Owners unplug servos by tugging the lead, and that pull must never reach the solder joints. Design the piece that holds the lead where it leaves the case.

The lead is flat: three PVC wires of 1.6 mm, side by side and joined. It leaves through a window 6.6 mm wide and 2.8 mm high, split at mid-height by the joint between two case parts, which close on it from above and below. The wall there is 1.25 mm thick.

Inside, measured from the case's outer face, a circuit board begins at 2.7 mm. Its underside is 0.9 mm above the joint, and the case floor is 1.9 mm below it. The board's end is loose and should be pushed up against its ribs. Outside, the lead gets bent in every direction. 50,000 a year.

I mould TPU straight on to the lead. It bonds to the PVC, so the lead cannot slide through, and it is soft enough to fill the window when it is squeezed.

The body is 3.2 mm high in a 2.8 mm window, so closing the case pinches it by 0.4 mm. The neck is 6.6 mm wide. A flange 8.2 mm wide and 1 mm thick lies behind the wall and takes the tug by shape. A second shoulder outside stops the lead from being pushed in. From there it tapers over the remaining 2.2 mm to 6.4 mm, which softens the bend sideways only. Up and down is the way a flat lead bends most easily, and a body 3.2 mm high to its end would stop in a step of 0.8 mm above and below the wires, where the lead would kink. So its height tapers too, over the same 2.2 mm, from 3.2 mm to 2.4 mm, which leaves 0.4 mm of TPU over the wires at the tip.

Two pads reach inward under the board. They are 3.2 mm high in a 2.8 mm gap, so the same squeeze holds the board's end up. They stand at the sides, clear of the wires in the middle.

The part in OpenSCAD (millimetres):

```openscad
// Strain relief. Moulded on to the lead, and bonded to its PVC. Its flange lies behind the case wall; two pads press the board against its ribs.

$fn = 96;
eps = 0.01;

LOW_SEAM_Z = 3.0;
WALL = 1.1;
STEP_INSET = 0.65;
STEP_PLAY = 0.05;
LIP_T = 0.55;
ROOM_INSET = STEP_INSET + STEP_PLAY + LIP_T;
BOARD_Z = 3.9;
WIRE_D = 1.6;
LEAD_WEB = 1.1;
BOOT_NECK_W = 6.6;
BOOT_H = 3.2;
BOOT_FLANGE_W = 8.2;
BOOT_FLANGE_T = 1;
BOOT_TIP_W = 6.4;
BOOT_L = 3;
BOOT_TIP_H = 2.4;  // leaves 0.4 over the wires
BOOT_SQUEEZE = 0.4;  // by the seam, and by the board on its two pads
BOOT_PAD_L = 2.2;
BOOT_PAD_W = 1.3;

// The flat lead: three wires joined by webs.
module lead_section() {
    square([2 * WIRE_D, LEAD_WEB], center = true);
    for (i = [-1:1])
        translate([i * WIRE_D, 0]) circle(d = WIRE_D);
}

inner = -ROOM_INSET - BOOT_FLANGE_T;
side = [
    [inner, BOOT_FLANGE_W],
    [-ROOM_INSET, BOOT_FLANGE_W],
    [-ROOM_INSET, BOOT_NECK_W],
    [0, BOOT_NECK_W],
    [0, BOOT_FLANGE_W],
    [0.8, BOOT_FLANGE_W],
    [BOOT_L, BOOT_TIP_W]
];

module body() {
    difference() {
        linear_extrude(BOOT_H, center = true)
            polygon(concat(
                [for (p = side) [p[0], -p[1] / 2]],
                [for (i = [len(side) - 1:-1:0]) [side[i][0], side[i][1] / 2]]
            ));
        // The tip tapers in height too, as a flat lead bends most easily up and down
        for (sign = [-1, 1])
            rotate([90, 0, 0])
                linear_extrude(2 * BOOT_FLANGE_W, center = true)
                    polygon([
                        [0.8, sign * BOOT_H / 2],
                        [BOOT_L, sign * BOOT_TIP_H / 2],
                        [BOOT_L + eps, sign * BOOT_TIP_H / 2],
                        [BOOT_L + eps, sign * (BOOT_H / 2 + eps)],
                        [0.8, sign * (BOOT_H / 2 + eps)]
                    ]);
    }
}

// Reaches into the flange by eps, but only where the flange is as low as the pad
module pad() {
    bottom = WALL - LOW_SEAM_Z;
    top = bottom + BOARD_Z - WALL + BOOT_SQUEEZE;
    rotate([90, 0, 0])
        linear_extrude(BOOT_PAD_W, center = true)
            polygon([
                [inner - BOOT_PAD_L, bottom],
                [inner, bottom],
                [inner, -BOOT_H / 2],
                [inner + eps, -BOOT_H / 2],
                [inner + eps, top],
                [inner - BOOT_PAD_L, top]
            ]);
}

difference() {
    union() {
        body();
        for (sign = [-1, 1])
            translate([0, sign * (BOOT_FLANGE_W - BOOT_PAD_W) / 2, 0]) pad();
    }
    translate([inner - eps, 0, 0])
        rotate([90, 0, 90])
            linear_extrude(BOOT_L - inner + 2 * eps) lead_section();
}
```
